Two gearmotors lie crosswise on the floor of a robot's body, and each drives a belt. Design the bracket that holds one of them; 600 are needed a year.
- The output shaft is level, 35.9 mm above the floor.
- Motor face: a 12 mm boss, 2 high, round the shaft; M4 threads 7 mm below the shaft and 16 mm to either side, and a third 23 mm straight below. The gearbox is 42 mm across, centred 7 mm below the shaft.
- The pulley's flange turns 3.5 mm ahead of the motor's face.
- The belt's middle is 10 mm ahead of that face. It pulls with up to 110 N, 69° above level.
- Floor threads: 12 mm behind the face, 26 mm to either side of the shaft. One takes an M4 clamp screw, the other a guide screw with a shoulder 4 mm across and 3.1 long.
- The motor must shift 4 mm across its axis to tension the belt, and be clamped from above.

Between the motor's face and the pulley's flange there is 3.5 mm, so the upright web can be 3 mm thick and leave 0.5, of which powder on its two faces takes up to 0.2. The guide screw's 3.1 mm shoulder asks for a 3 mm foot as well. One bent sheet gives both.

In S355, which yields at 355 MPa, that is strong enough. The belt's upward pull of about 103 N acts 22 mm ahead of the floor screws, and on the 49 × 3 mm of foot left beside their holes it causes about 31 MPa.

The blank is laser-cut and bent once at 3 mm inside radius, then powder-coated with both faces of the foot masked. Powder adds 0.06 to 0.1 mm a face, and the guide screw's shoulder leaves only 0.1 mm over a bare 3 mm foot. For the same reason the sheet must measure no more than 3.05 mm. The foot runs back under the motor. Its ears spread to 66 mm, so both floor screws stand beside the gearbox where a key reaches them from above. Their holes are slots with 4 mm of travel across the motor's axis.

The web has a 12.3 mm hole for the boss and uses the upper two motor threads.

The model, in build123d:

```python
"""Wrist motor bracket. z = 0 is the floor, and y = 0 lies under the shaft. x runs back from the web's front, so the motor's face is at x = 3."""

import math
from collections import namedtuple
from build123d import *

CLEAR = {2.5: 2.8, 3: 3.4, 4: 4.5, 5: 5.5}


def sin(degrees):
    return math.sin(math.radians(degrees))


def cos(degrees):
    return math.cos(math.radians(degrees))


def polar(radius, angle, centre=(0, 0)):
    return centre[0] + radius * cos(angle), centre[1] + radius * sin(angle)


SHOULDER = (16, 346)  # ahead of the base axis, above the bench
FLOOR_Z, FLOOR_T = 205, 10
FLOOR_TOP = FLOOR_Z + FLOOR_T
Motor = namedtuple("Motor", "gear_d gear_l can_d can_l offset shaft flat shaft_l socket screw screws")
JOINT_MOTOR = Motor(42, 30, 39, 55, 7, 8, 3, 21, 19, 4, [(-7, 16), (-7, -16), (-23, 0)])
MOTOR_BOSS_D = 12
MOTOR_CENTRES = 101.9  # for a belt of 300
WRIST_MOTOR = polar(MOTOR_CENTRES, -69, SHOULDER)
BRACKET_T, BRACKET_R, BRACKET_W, BRACKET_FOOT = 3, 3, 46, 22  # motor brackets
BRACKET_EARS, BRACKET_EAR_L, BRACKET_SCREWS = 66, 14, [(15, 26), (15, -26)]  # screwed down from above, beside the motor
MOTOR_SHIFT = 4  # a wrist motor slides on the floor under a guide screw and takes up 2.8 of its belt; the front screw clamps it


def opening(d, shift):
    """A hole, or a slot along y that lets a screw shift so far."""
    with BuildSketch() as hole:
        if shift:
            SlotCenterToCenter(shift, d, rotation=90)
        else:
            Circle(d / 2)
    return hole.sketch


def bracket_web(web):
    """The upright leg of a motor bracket, seen along the motor."""
    half = [(web.root / 2, 0), (web.root / 2, 3 * BRACKET_T), (BRACKET_W / 2, web.height + 14)]
    with BuildSketch() as leg:
        Polygon(*half, *[(-x, y) for x, y in half[::-1]], align=None)
        fillet(leg.vertices().group_by(Axis.Y)[-1], 10)
        for d, spots in ((MOTOR_BOSS_D + 0.3, [(0, 0)]), (CLEAR[4], web.screws)):
            hole = opening(d, web.motor_shift)
            with Locations(*[(y, web.height + x) for x, y in spots]):
                add(hole, mode=Mode.SUBTRACT)
    return leg.sketch


def bracket_foot(web):
    hole = opening(CLEAR[4], web.foot_shift)
    with BuildSketch() as foot:
        Rectangle(BRACKET_FOOT, web.root, align=(Align.MIN, Align.CENTER))
        with Locations((BRACKET_FOOT, 0)):
            Rectangle(BRACKET_EAR_L, BRACKET_EARS, align=(Align.MAX, Align.CENTER))
        fillet(foot.vertices().filter_by(lambda v: v.X > 1), 2)
        with Locations(*BRACKET_SCREWS):
            add(hole, mode=Mode.SUBTRACT)
    return foot.sketch


Web = namedtuple("Web", "height screws root motor_shift foot_shift")
WRIST_WEB = Web(WRIST_MOTOR[1] - FLOOR_TOP, JOINT_MOTOR.screws[:2], BRACKET_W, 0, MOTOR_SHIFT)
web = WRIST_WEB

height, corner = web.height + 14, BRACKET_R + BRACKET_T
with BuildPart() as bracket:
    with BuildSketch(Plane.XZ) as section:
        Polygon((0, 0), (corner + 1, 0), (corner + 1, BRACKET_T), (BRACKET_T, BRACKET_T), (BRACKET_T, height), (0, height), align=None)
        fillet(section.vertices().sort_by_distance((BRACKET_T, BRACKET_T, 0))[0], BRACKET_R)
        fillet(section.vertices().sort_by_distance((0, 0, 0))[0], corner)
    extrude(amount=BRACKET_EARS / 2, both=True)
    extrude(Plane.YZ * bracket_web(web), BRACKET_FOOT, dir=(1, 0, 0), mode=Mode.INTERSECT)
    with BuildSketch():
        add(bracket_foot(web))
        Rectangle(2 * corner, 2 * BRACKET_EARS, mode=Mode.SUBTRACT)
    extrude(amount=BRACKET_T)

result = bracket.part
```
